Two of these hold a robot's battery down on its steel chassis, one on each long side. We need 120 a year.

Take the chassis top as z = 0, the battery's side face as x = 0 with x pointing away from the battery, and the middle of the bracket as y = 0. The battery has M4 threads, 7 mm deep, at y ±30, z 30. The chassis has M4 threads through its 6 mm plate at x 12, y ±30. A cover comes down over everything, and its inner wall stands at x 22.5.

The battery weighs 4.6 kg, is 94 mm wide, and has its centre of mass 92 mm up. In a van it may see 5 g sideways. Indoors, dry.

Sideways, 5 g on 4.6 kg is 226 N. Acting 92 mm up on a 94 mm wide battery, it also lifts one side with 226 x 92 / 94 = 221 N.

A simple angle does the job: laser-cut 2.5 mm sheet, one bend, holes drilled in a jig afterwards. 5052-H32 takes the 3 mm inside radius. The bracket is 80 mm long, so both screw pairs have 10 mm to the ends.

The foot is 21 mm, which stays 1.5 mm inside the cover and ends 9 mm beyond the screws' centres. Their heads start at x 8.5, clear of the bend, which ends at 5.5. The upright is 40 mm high, 10 above its screws.

As a worst case, let one bracket take both forces, with their moments added at the foot's screw line: (221 x 10.75 + 226 x 28.75) / 74 mm³ = 120 MPa. The sheet bears about 190.

The part in CadQuery (millimetres):

```python
"""Battery bracket."""

import cadquery as cq

CLEAR = {2: 2.2, 3: 3.4, 4: 4.5, 5: 5.5, 6: 6.6, 8: 9}  # ISO 273
BATTERY = (94, 176, 180)
BRACKET_X = 59
BRACKET_YS = (-30, 30)
BRACKET_Z = 30

BRACKET_T, BRACKET_R, BRACKET_FOOT, BRACKET_HIGH, BRACKET_HALF = 2.5, 3, 21, 40, 40

bracket = (
    cq.Workplane("XZ")
    .polyline([
        (0, 0),
        (BRACKET_FOOT, 0),
        (BRACKET_FOOT, BRACKET_T),
        (BRACKET_T, BRACKET_T),
        (BRACKET_T, BRACKET_HIGH),
        (0, BRACKET_HIGH),
    ])
    .close()
    .extrude(BRACKET_HALF, both=True)
    .edges("|Y").edges(cq.selectors.NearestToPointSelector((0, 0, 0)))
    .fillet(BRACKET_R + BRACKET_T)
    .edges("|Y").edges(cq.selectors.NearestToPointSelector((BRACKET_T, 0, BRACKET_T)))
    .fillet(BRACKET_R)
)

foot_holes = (
    cq.Workplane("XY")
    .pushPoints([(BRACKET_X - BATTERY[0] / 2, y) for y in BRACKET_YS])
    .circle(CLEAR[4] / 2)
    .extrude(BRACKET_T)
)
wall_holes = (
    cq.Workplane("YZ")
    .pushPoints([(y, BRACKET_Z) for y in BRACKET_YS])
    .circle(CLEAR[4] / 2)
    .extrude(BRACKET_T)
)

result = bracket.cut(foot_holes).cut(wall_holes)
```
